We need a thumb piece for the release latch of a plug-in power supply, 200,000 a year.

It sits on the end of a hardened steel strip 0.8 thick. Take the strip's mid-plane, its mid-height and the case's front panel as datum. The strip is 14 high where you hold it and ends 28.8 in front of the panel. It has two 3 mm holes, 21.6 out and 3 above and below the middle.

The thumb pushes sideways, toward the mains plug, with up to 20 N. The latch frees only after more than 4 mm of movement at the tab. A fitted plug must prevent that: its side lies 3.1 from the strip's mid-plane. A slightly wider plug must still go in. On the thumb's side, stay within 8.5 of the mid-plane.

Indoor use, beside live mains, so the material must be flame-retardant.

The tab must never work loose from a thin strip, so it is moulded over it in PC-ABS V0. Plastic fills the two 3 mm holes and keys both faces together.

The pad is 18.4 square and 4 thick, which leaves 1.6 over each face of the steel and 2 beyond its end. Its outer edges are rounded 0.8 for the thumb.

On the plug's side a nub stands 0.8 out, 2.8 from the mid-plane. That is 0.3 from the plug, far less than the 4 mm that the latch needs. The nub's outer end is a ramp 3.5 long, so a wider plug rides up it and doesn't catch.

On the other face a domed stop, 3 high at the end near the panel, locates the thumb. It reaches 5 from the mid-plane, inside the 8.5 allowed. Forty small studs, 0.35 high, give grip.

The model, in FreeCAD:

```python
"""Thumb tab, moulded over the end of the latch's steel strip (the leaf).

Origin: on the front panel's face, at the strip's mid-height, and 7.75 from the strip's mid-plane on the thumb's side.
The plug lies toward -x, the tab stands out from the panel toward -y, and z is up.
"""

import FreeCAD as App
import Part
from FreeCAD import Vector

LEAF_T = 0.8
LEAF_H = 15
JOG_X, JOG_Y = -7.75, -10.2
THUMB_Y, THUMB_L, THUMB_H, THUMB_T = -12.4, 18.4, 18.4, 4


def make_prism(points, direction):
    """Extrude the closed polygon through the points."""
    return Part.Face(Part.makePolygon(points + points[:1])).extrude(direction)


def make_leaf_end():
    """The strip's flat end, in front of its bend at JOG_Y: 15 high there, 14 under the thumb."""
    y1 = THUMB_Y - 1
    tip, tongue = THUMB_Y - THUMB_L + 2, THUMB_H / 2 - 2.2
    half = [(JOG_Y, LEAF_H / 2), (y1, LEAF_H / 2), (y1 - 1, tongue), (tip, tongue)]
    outline = half + [(y, -z) for y, z in reversed(half)]
    key_y = THUMB_Y - THUMB_L / 2
    x = JOG_X - LEAF_T / 2
    leaf = make_prism([Vector(x, y, z) for y, z in outline], Vector(LEAF_T, 0, 0))
    corners = [
        e for e in leaf.Edges
        if e.BoundBox.XLength > LEAF_T / 2 and e.CenterOfMass.y < tip + 0.01
    ]
    leaf = leaf.makeFillet(1.5, corners)
    # keys for the thumb tab
    keys = [Part.makeCylinder(1.5, LEAF_T, Vector(x, key_y, z), Vector(1, 0, 0)) for z in (-3, 3)]
    return leaf.cut(keys)


face = JOG_X + THUMB_T / 2

# the domed thumb stop
z = THUMB_H / 2 - 1
stop = make_prism(
    [
        Vector(face - 0.1, THUMB_Y - 0.04, -z),
        Vector(face + 3.5, THUMB_Y - 0.2, -z),
        Vector(face + 3.5, THUMB_Y - 1.6, -z),
        Vector(face - 1, THUMB_Y - 3, -z),
    ],
    Vector(0, 0, 2 * z),
).common(Part.makeCylinder(13, THUMB_L, Vector(face + 3 - 13, 0, 0), Vector(0, -1, 0)))

# meets a fitted plug, which rides up its ramp
back = JOG_X - THUMB_T / 2
ramp = make_prism(
    [
        Vector(back + x, THUMB_Y + y, -2.5)
        for x, y in [(0.5, 0), (-0.8, 0), (-0.8, -1.5), (0, -5), (0.5, -5)]
    ],
    Vector(0, 0, 5),
)

# grip
grip = [
    Part.makeCone(
        0.6, 0.3, 0.35,
        Vector(face, THUMB_Y - 11.5 + 2.4 * (i - 2), 2 * (j - 3.5)),
        Vector(1, 0, 0),
    )
    for i in range(5)
    for j in range(8)
]

tab = Part.makeBox(
    THUMB_T, THUMB_L, THUMB_H,
    Vector(back, THUMB_Y - THUMB_L, -THUMB_H / 2),
)
corners = [
    e for e in tab.Edges
    if e.BoundBox.XLength > THUMB_T / 2 and e.CenterOfMass.y < THUMB_Y - THUMB_L + 0.01
]
tab = tab.makeFillet(2, corners)
# rims of both broad faces, except at the panel end
rims = [
    e for e in tab.Edges
    if e.BoundBox.XLength < 0.1 and e.CenterOfMass.y < THUMB_Y - 0.01
]
tab = tab.makeFillet(0.8, rims)
tab = tab.multiFuse([stop, ramp] + grip).cut(make_leaf_end()).removeSplitter()

result = tab
Part.show(result)
```
